- Holds an encoder's glass code disc true on its shaft, at up to 3000 rpm.
- Datum: the rear face of the shaft's bearing, z = 0. The hub presses on the inner ring there, which is 8.1 mm in diameter, and must not touch the outer one.
- Shaft seat: 5.03 mm, press fit.
- Glass disc: 42 mm outside, 10 mm bore, 1 mm thick, 3.3 g, bonded on. Its tracks are centred under a microscope before the glue sets.
- The sensor's top lies at z = 2.5; the glass should run 1.2 mm above it.
- The sensor's board begins 11 mm from the axis.
- A ring magnet, 10 mm outside, rests on the hub's end at z = 5.7.
- Clean and dry. 20,000 a year.

Wobble of the glass comes straight from the squareness of its seat to the bore, so both are turned in one chucking. Aluminium is light, quick to turn, and leaves the nearby magnet's field alone.

The seat lies at 2.5 + 1.2 = 3.7 mm. It is the face of a 16 mm flange, which gives the glue a ring 3 mm wide and stays 3 mm clear of the sensor's board. Below the flange, an 8 mm nose, 1 mm high, touches only the bearing's inner ring.

Above the seat, a 9.9 mm pilot enters the 10 mm bore of the glass. It leaves 0.05 mm all round: close enough to place the disc, free enough to shift it until its tracks run true. The pilot ends at 5.7 mm, 1 mm above the glass, so the magnet rests on metal. The bore is reamed to 5 mm, which makes a 0.03 mm press on the shaft.

The part in OpenSCAD (millimetres):

```openscad
// Disc hub.

$fn = 96;

EDGE = 0.4;  // lead-in chamfers
ENCODER_SHOULDER_D = 8;
ENCODER_STUB_D = 5;
// the glass runs 1.2 over the sensor, within 0.6
DISC_HUB_D = 16;
DISC_HUB_NOSE = 1;
DISC_HUB_SEAT = 3.7;
DISC_HUB_L = 5.7;
DISC_PILOT_D = 9.9;  // leaves room to centre the tracks before the glue sets

// (diameter, z) points
DISC_HUB = [
    [ENCODER_SHOULDER_D, 0],
    [ENCODER_SHOULDER_D, DISC_HUB_NOSE],
    [DISC_HUB_D, DISC_HUB_NOSE],
    [DISC_HUB_D, DISC_HUB_SEAT],
    [DISC_PILOT_D, DISC_HUB_SEAT],
    [DISC_PILOT_D, DISC_HUB_L - EDGE],
    [DISC_PILOT_D - 2 * EDGE, DISC_HUB_L],
];

rotate_extrude()
    polygon([
        [ENCODER_STUB_D / 2, 0],
        for (p = DISC_HUB) [p[0] / 2, p[1]],
        [ENCODER_STUB_D / 2, DISC_HUB_L],
    ]);
```
